Customers start and stop a household robot with this push button, which also shows the light of a lamp on the circuit board beneath it. It works in a 20.5 mm round hole through a cover whose underside lies 3.7 mm below the top face, and presses a switch on the hole's axis whose 3.5 mm plunger ends 6.4 mm below that face and needs 1.6 N over 0.3 mm. The button must not fall out when the robot is turned over, nor be held down by flat packing on the cover or by tolerances; 50,000 are needed a year.

The light has to come through the button itself, so it is moulded in PC, with a top less than 2 mm thick and hollow behind. At 20 mm across it has 0.25 mm of room all round in its hole.

The rim stops 0.1 mm below the cover's face and the middle 0.3 mm below, so a flat sheet of packing can't press it. A flange 1.6 mm wide and 1.2 mm thick catches under the cover when the robot is upside down. There is 0.4 mm of play above the flange, so a thick cover or a high switch doesn't keep the switch pressed.

A central stem, 2.8 mm thick, reaches down to the plunger and carries the push straight to it. The piece is gated on the flange, where the mark is out of sight.

CAD program (build123d, mm):

```python
"""Button, upright on the z axis. Heights count from the floor under the robot; the cover's top face lies at z = 76."""

from build123d import *

HEIGHT = 76
CEILING = 72.3
BUTTON_D = 20
BUTTON_FLANGE_Z = 70.7
BUTTON_PLAY = 0.4  # above its flange, so that no tolerance holds the switch down
BOARD_T = 1.6
PANEL_Z = 63

radius, foot = BUTTON_D / 2, PANEL_Z + BOARD_T + 5
with BuildPart() as button:
    with BuildSketch(Plane.XZ) as section:
        Polygon((0, foot), (1.4, foot), (1.5, HEIGHT - 2), (radius - 1.6, HEIGHT - 2), (radius - 1.5, BUTTON_FLANGE_Z), (radius + 1.6, BUTTON_FLANGE_Z),
                (radius + 1.6, CEILING - BUTTON_PLAY), (radius, CEILING - BUTTON_PLAY), (radius - 0.05, HEIGHT - 0.6), (radius - 0.5, HEIGHT - 0.1), (0, HEIGHT - 0.3), align=None)
        fillet(section.vertices().filter_by_position(Axis.Y, HEIGHT - 2.1, HEIGHT - 1.9), 0.6)
    revolve(axis=Axis.Z)

result = button.part
```
